Two antennas, 0.11 and 0.12 kg, stand on this bracket at the right rear of a mine robot; measure from the robot's centre plane, up from the tray floor, and forward from the bracket's middle. It is held under two M8 screws drawn to 14 kN, 149 mm out and 55 mm apart, while a moving track fills the space beyond 174 mm out up to 62 mm high. The same screws hold down the lid of a flameproof hull, and each may carry up to 20 kN when the hull is tested at 15 bar. The antennas' M16 feet belong 218 mm out at −30 and +35, at least 205 mm up to stay out of water; a crossbar ends 166 mm out, 40 forward and 194 up, with an M6 thread. Two 4 mm coaxial leads pass inward, two M4 screws with nuts go in at −36 and +29, 116 and 95 mm up, a 6 mm guard plate is welded to the rear edge, and the yearly need is ten.

The track forces a step: in by the deck, out above it. One strip of 3 mm sheet with two opposite bends makes that shape, 110 mm wide, with no joint to seal or align.

The foot points inward under the two screws. The upright's outer face is 169 mm out, 5 mm clear of the track, and its inner face meets the crossbar. The shelf's top is 218 mm up and it reaches out to 240 mm, with 16.3 mm holes for the antennas. Two 8 mm holes take grommets for the leads, and two 4.5 mm holes in the upright take the M4 screws.

5052 bends at a 4 mm inside radius and welds well, which the guard needs. Its weakness is under the screw heads: bare, they would press with 14,000 / 69 = 203 MPa, just over its yield of about 193, and at the hull's test with 20,000 / 69 = 290 MPa, half as much again as the sheet can bear. The sheet would give way and the lid's screws would slacken. So a 16 mm steel M8 washer goes under each head: 20,000 / 137 = 146 MPa. It ends 5 mm short of the bend. Below washer, foot, tray floor and lid, a 30 mm screw still has 30 − 1.6 − 3 − 2 − 10 = 13.4 mm of thread in the hull, ample for M8 in aluminium. The screws' tension must still be checked after settling.

Laser and brake need no tooling for ten a year. Corners are rounded at 10 mm.

The model, in FreeCAD:

```python
"""Right bracket. x runs outward from the foot's inner edge, 136 mm from the robot's centre plane; y runs forward from the bracket's middle, z up from the tray floor.
The heights among the constants count from the ground, 202 mm below the tray floor."""

import math
import FreeCAD as App
import Part
from FreeCAD import Vector

UP = Vector(0, 0, 1)
BOTH = (-1, 1)
HULL_TOP = 190
HULL_W = 320
SIDE_Y = HULL_W / 2
LID_T = 10
DECK_Z = HULL_TOP + LID_T
BOLT_EDGE = 11
SIDE_PITCH = 55
BOLT_Y = SIDE_Y - BOLT_EDGE  # a 16 mm steel washer goes under each M8 head here
TAIL_FLOOR_T = 2
TAIL_DECK = DECK_Z + TAIL_FLOOR_T
BRACKET_W = 110
BRACKET_IN = 136
BRACKET_Y = 169
BRACKET_OUT = 240
BRACKET_Z = 420
BRACKET_T = 3
BRACKET_R = 4
ANTENNA_Y = 218
WHIP_X = -30
ROD_X = 35
COAX_Z = 378
RIGHT_BRACKET_SCREWS = [(-36, 318), (29, 297)]
CROSSBAR_X = 40
CROSSBAR_Z = 396
GROMMETS = {"Coax grommet": (8, 4.5, BRACKET_T)}  # hole, bore, panel


def edges_at(shape, *spots):
    """The edges whose middles lie at the given (x, z) places."""
    return [e for e in shape.Edges
            if any(math.hypot(e.CenterOfMass.x - x, e.CenterOfMass.z - z) < 0.01 for x, z in spots)]


outer = BRACKET_Y - BRACKET_IN
inner = outer - BRACKET_T
end = BRACKET_OUT - BRACKET_IN
top = BRACKET_Z - TAIL_DECK

# foot, upright and shelf
outline = [(0, 0), (outer, 0), (outer, top - BRACKET_T), (end, top - BRACKET_T),
           (end, top), (inner, top), (inner, BRACKET_T), (0, BRACKET_T), (0, 0)]
profile = Part.makePolygon([Vector(x, -BRACKET_W / 2, z) for x, z in outline])
sheet = Part.Face(profile).extrude(Vector(0, BRACKET_W, 0))

# bends
sheet = sheet.makeFillet(BRACKET_R + BRACKET_T, edges_at(sheet, (outer, 0), (inner, top)))
sheet = sheet.makeFillet(BRACKET_R, edges_at(sheet, (inner, BRACKET_T), (outer, top - BRACKET_T)))

# rounded corners of the foot and the shelf
sheet = sheet.makeFillet(10, edges_at(sheet, (0, BRACKET_T / 2), (end, top - BRACKET_T / 2)))

holes = []
for j in BOTH:
    holes.append(Part.makeCylinder(9 / 2, BRACKET_T + 2, Vector(BOLT_Y - BRACKET_IN, j * SIDE_PITCH / 2, -1), UP))
for y in (WHIP_X, ROD_X):
    holes.append(Part.makeCylinder(16.3 / 2, BRACKET_T + 2, Vector(ANTENNA_Y - BRACKET_IN, y, top - BRACKET_T - 1), UP))

upright = [(6.6, [(CROSSBAR_X, CROSSBAR_Z)]),
           (GROMMETS["Coax grommet"][0], [(WHIP_X, COAX_Z), (ROD_X, COAX_Z)]),
           (4.5, RIGHT_BRACKET_SCREWS)]
for d, spots in upright:
    for y, z in spots:
        holes.append(Part.makeCylinder(d / 2, BRACKET_T + 2, Vector(inner - 1, y, z - TAIL_DECK), Vector(1, 0, 0)))

result = sheet.cut(holes)
Part.show(result)
```
